Charging hoses with a male M12x1.5 end screw into this fitting, which leads refrigerant at 34 bar into the side of a coupler's body and must pass at least 5 mm². The hose end needs 11.5 mm of depth and an ISO 6149-1 O-ring seat, 13.8 mm wide at its mouth, 2.4 mm deep and 15 degrees a side, and it may pull sideways with 150 N. Measured from the body's flat, which is 10 mm wide, a female M8x0.75 goes 4.6 mm inward and a moving plunger comes within 5.0 mm, while on the outside a turning knob comes within 5.1 mm of the fitting's axis up to 0.8 mm out, and a sliding sleeve within 5.8 mm up to 4.5 mm out; 20,000 a year are needed.

The sleeve decides the outline. Near the body the fitting is a 7.5 mm neck, and only from 4.3 mm out does a cone widen it to the 16.6 mm that the hose thread needs. A 9.8 mm collar seats on the flat, 0.2 mm clear of the knob, so the spigot tightens on metal and sealant closes the thread.

The spigot is 4.7 mm long and stays 0.3 mm short of the plunger. Its 7 mm relief is the weakest section: 150 N x 20.3 mm over a section modulus of 32.5 mm³ gives 94 MPa, which C360 brass bears with room for the tightening load. The 3 mm passage gives 7.1 mm².

It is turned and threaded from bar, then nickel plated. Flats 14.8 mm across take a 15 mm spanner. They leave only 0.5 mm of wall at the mouth of the O-ring seat, which is the price of a slim end.

The part in CadQuery (millimetres):

```python
"""Hose fitting."""

from math import radians, tan
import cadquery as cq

RELIEF_W = 1.3
BLEND, SEAM_R, SEAM_H = 1.5, 1, 0.1  # soft edges of the flats, and the faint seam along one
NECK_D, NECK_TO, NECK_ROUND, CONE_TO = 7.5, 4.3, 0.4, 8.2
FITTING_D, FITTING_AF, FITTING_L, END_D, END_L = 16.6, 14.8, 19, 15.4, 0.6  # its flats take a 15 mm spanner
SPIGOT_D = 8
SPIGOT_ROOT = 7
SPIGOT_L = 4.7
COLLAR_D, COLLAR_L, COLLAR_TO, SPIGOT_EDGE, PASSAGE_D = 9.8, 0.6, 1.8, 0.5, 3
HOSE_D = 12
HOSE_L = 11.5
HOSE_RELIEF_D = 12.2
HOSE_RELIEF_W = 2
HOSE_SEAL_D, HOSE_SEAL_L, HOSE_SEAL_ANGLE = 13.8, 2.4, 15
HOSE_SEAL_Z, HOSE_SEAL_FOOT = FITTING_L - HOSE_SEAL_L, HOSE_SEAL_D - 2 * HOSE_SEAL_L * tan(radians(HOSE_SEAL_ANGLE))


def turned(*corners):
    """Revolves an outline of (diameter, z) corners that is closed along the axis."""
    outline = [(0, corners[0][1]), *[(d / 2, z) for d, z in corners], (0, corners[-1][1])]
    return cq.Workplane("XZ").polyline(outline).close().revolve(360, (0, 0), (0, 1))


def flats(d, across, height):
    """Four flats that blend into the diameter d; the one on -x carries the seam."""
    seam = cq.Workplane("XY").center(SEAM_R - SEAM_H - across / 2, 0).circle(SEAM_R).extrude(height)
    return (
        cq.Workplane("XY")
        .circle(d / 2)
        .extrude(height)
        .intersect(cq.Workplane("XY").rect(across, across).extrude(height))
        .edges("|Z")
        .fillet(BLEND)
        .union(seam)
    )


floor = FITTING_L - HOSE_L
fitting = (
    turned((COLLAR_D, 0), (COLLAR_D, COLLAR_L), (NECK_D, COLLAR_TO), (NECK_D, NECK_TO), (FITTING_D, CONE_TO),
           (FITTING_D, FITTING_L - END_L), (END_D, FITTING_L))
    .edges(cq.selectors.RadiusNthSelector(0))
    .fillet(NECK_ROUND)
    .intersect(flats(FITTING_D, FITTING_AF, FITTING_L))
)

spigot = turned((SPIGOT_D - 2 * SPIGOT_EDGE, -SPIGOT_L), (SPIGOT_D, SPIGOT_EDGE - SPIGOT_L), (SPIGOT_D, -RELIEF_W),
                (SPIGOT_ROOT, -RELIEF_W), (SPIGOT_ROOT, 0))
fitting = fitting.union(spigot).faces("<Z").workplane().hole(PASSAGE_D)

socket = turned((HOSE_RELIEF_D, floor), (HOSE_RELIEF_D, floor + HOSE_RELIEF_W), (HOSE_D, floor + HOSE_RELIEF_W),
                (HOSE_D, HOSE_SEAL_Z - (HOSE_SEAL_FOOT - HOSE_D) / 2), (HOSE_SEAL_FOOT, HOSE_SEAL_Z),
                (HOSE_SEAL_D, FITTING_L))

result = fitting.cut(socket)
```
